Single-core cables, each carrying up to 400 A of alternating current, leave a steel enclosure through two gland plates in its right wall. This part joins plates and wall. Depths are from the box's back, heights from its underside.

- Wall: 1.2 mm magnetic steel with two openings of 66 x 168 mm, upright. One is centred 52 mm deep and 186 mm high, the other 140 mm deep and 241 mm high.
- A slit 60 mm high joins the openings, so that no magnetic steel closes round only some of the cores. The part must cover it without undoing this.
- Gland plates: 86 x 218 mm, centred on the openings, with foam beneath. Each is held on four M8 studs, 62 x 193 mm apart, which this part carries.
- The joint to the wall must be watertight all round (IP55).
- The flat of the wall runs from 4 to 274 mm deep.
- One per box, 2,000 boxes a year.

The slit in the wall keeps flux from circling single cores, but it also lets in water. What covers it must therefore be metal that can be welded tight and yet is hardly magnetic. Stainless 304 is both; ordinary steel would close the magnetic ring again and heat up.

The gland plates' centres are 88 mm apart in depth and each plate is 86 mm wide, so only 2 mm lies between them. Two separate frames would collide, so one piece carries both. Its outline is the two plates' outlines with 4 mm added all round, which leaves an edge for the weld outside the plates. The two openings repeat those of the wall, 66 x 168 mm with 8 mm corners. The 22 mm web between them covers the slit.

It is 2 mm thick, which gives the M8 studs more metal to be welded to than the 1.2 mm wall. It is laser cut and stays flat, is welded all round outside, and is powder coated with the box.

CAD program (FreeCAD, mm):

```python
"""Flange frame. Carries the gland plates' studs and gaskets. It is stainless, so it bridges the slit without carrying flux.

Drawn lying flat: x is the depth from the box's back, counted negative, y the height from its underside, and z points out of the wall.
"""

import FreeCAD as App
import Part
from FreeCAD import Vector

PLATE = 2
KNOB_Z = 241
LANE = 55
LANES = [KNOB_Z + k * LANE for k in (-2, -1, 0, 1)]
FLANGES = [(-52, LANES[1]), (-140, LANES[2])]
FLANGE = (86, 218)
OPENING = (66, 168)
FRAME_RIM = 4


def rounded_block(size, radius, place, bottom, height):
    corner = Vector(place[0] - size[0] / 2, place[1] - size[1] / 2, bottom)
    block = Part.makeBox(size[0], size[1], height, corner)
    uprights = [e for e in block.Edges if e.BoundBox.ZLength > height / 2]
    return block.makeFillet(radius, uprights)


def windows(size, radius, places, reach=12):
    return [rounded_block(size, radius, place, -reach, 2 * reach) for place in places]


frame_size = [size + 2 * FRAME_RIM for size in FLANGE]
first, second = [rounded_block(frame_size, 8, place, 0, PLATE) for place in FLANGES]
plate = first.fuse(second).removeSplitter()
for opening in windows(OPENING, 8, FLANGES):
    plate = plate.cut(opening)

result = plate
Part.show(result)
```
